At the centre of an air regulator's diaphragm, this part pushes the valve's stem open and, when the outlet pressure is too high, lifts off the stem by up to 0.6 mm and lets air escape upward through itself. Taking the diaphragm's lower face as datum, the rubber is 1 mm thick with a Ø8.6 hole and is to be squeezed by 15%; on it lies a steel spring plate, 1.52 mm thick with a Ø6.2 hole, under a standard M6 nut 5.2 mm high. The stem ends in a 45° cone, Ø4 to Ø1.2, with its tip 0.6 mm below the datum, and the chamber's floor is 4.2 mm below and must stop the part after 2.7 mm of travel; with no outlet pressure the spring presses it there with 44 × 10 = 440 N. Yearly need is 20,000.

Air must be shut off by nothing more than a stem's tip in a hole, so the hub is moulded in acetal, which gives a smooth seat that yields slightly to the metal cone. The seat is a 45° mouth from Ø3 to Ø1.6, matching the stem, and the bore above widens to Ø1.9 so that its core draws out.

A Ø8 shoulder rises 0.85 mm through the diaphragm's hole. The nut pulls the spring plate down onto it, which leaves the 1 mm rubber squeezed by 15% however hard the nut is tightened. The plate bears on the ring between Ø6.2 and Ø8, 20 mm²; even if the rubber carried nothing, 440 N would be 22 MPa there.

Below the diaphragm is a hexagon 15 mm across flats, to hold the hub by while the nut is tightened. It is 1.5 mm thick: of the 4.2 mm above the floor, the valve needs 2.7 mm. The M6 stud ends at 8.5 mm, about 1 mm above the nut.

CAD program (CadQuery, mm):

```python
"""Relief hub. M6, with a hexagon to hold it by and a shoulder that sets the diaphragm's squeeze; the stem's tip shuts its hole"""

import math

import cadquery as cq

DIAPHRAGM_Z = 15
HUB_T = 1.5
HUB_HEX = 15
PLATE_Z = DIAPHRAGM_Z + 0.85
HUB_L = 8.5

shoulder = PLATE_Z - DIAPHRAGM_Z
bore = (
    cq.Workplane("XZ")
    .polyline([(0, -HUB_T), (1.5, -HUB_T), (0.8, 0.7 - HUB_T), (0.95, HUB_L), (0, HUB_L)])
    .close()
    .revolve(360, (0, 0, 0), (0, 1, 0))
)
hub = (
    cq.Workplane("XY")
    .polygon(6, HUB_HEX / math.cos(math.pi / 6))
    .extrude(-HUB_T)
    .union(cq.Workplane("XY").circle(4).extrude(shoulder))
    .union(cq.Workplane("XY").circle(3).extrude(HUB_L))
    .cut(bore)
)

result = hub
```
